Cables rise through a port in the floor of a robot's turning column, and its metal edges would chafe them.
- Port: 24 x 42 mm, corner radius 10.5, 16 mm deep, straight-sided.
- The loose bundle measures about 17 x 21 mm. Its centre lies 5 mm from the port's centre along the long side.
- The cables come up straight. One, 4 mm thick, starts to turn aside 7 mm below the port's upper edge.
- The cables arrive with their plugs fitted, and these don't pass a close opening.
- The bundle tugs lightly as the column turns. Some grease is about.
- It must come out by hand for a cable change.
- 300 a year, with no money for a mould.

A rubber block pressed into the port can hold the cables off its edges and needs no fixings. Without a mould it has to be a flat shape, so I laser-cut it from 8 mm NBR sheet, which stands grease.

The outline is 24.6 x 42.6 mm, 0.6 mm over the port both ways. That squeeze holds it against light tugs and still lets fingers pull it out. The 8 mm thickness sits wholly within the port's depth. Both metal edges stay bare. At the lower one the squeezed walls keep the straight cables at least 2.5 mm away. But the ring's top lies 7 mm below the upper edge, just where the one cable starts to turn. It passes that edge by only about 1 mm, which the play in the opening can use up, so it may chafe there. The ring must be pressed in 7 mm higher, flush with the upper edge, so that this cable turns over rubber.

The opening is 19 x 23 mm with 8 mm corners, about 1 mm clear of the bundle all round. It is set 5 mm off centre to follow the cables, so they run straight. The thinnest wall is 2.8 mm, on the long sides. The plugs can't go through, so the fitter slits the ring with a knife and puts it round the finished cables. The port then holds the slit shut.

The model, in FreeCAD:

```python
"""Harness grommet. Keeps the harness off the edges of the port in the column's floor; it is slit with a knife to go round it"""

import FreeCAD as App
import Part
from FreeCAD import Vector

RUBBER_PRESS = 0.6
BRAID_SHIFT = 3
PORT_W = 24
PORT_L = 42
PORT_R = 10.5
RISER_Y = 8
GROMMET_T = 8


def prism(w, h, r, start, end, at=(0, 0)):
    """An upright block centred on a point, with its four upright edges rounded."""
    box = Part.makeBox(w, h, end - start, Vector(at[0] - w / 2, at[1] - h / 2, start))
    upright = [e for e in box.Edges if e.BoundBox.ZLength > (end - start) / 2]
    return box.makeFillet(r, upright)


grommet = prism(PORT_W + RUBBER_PRESS, PORT_L + RUBBER_PRESS, PORT_R + RUBBER_PRESS / 2, 0, GROMMET_T)
grommet = grommet.cut(prism(19, 23, 8, 0, GROMMET_T, (0, RISER_Y - BRAID_SHIFT)))

result = grommet
Part.show(result)
```
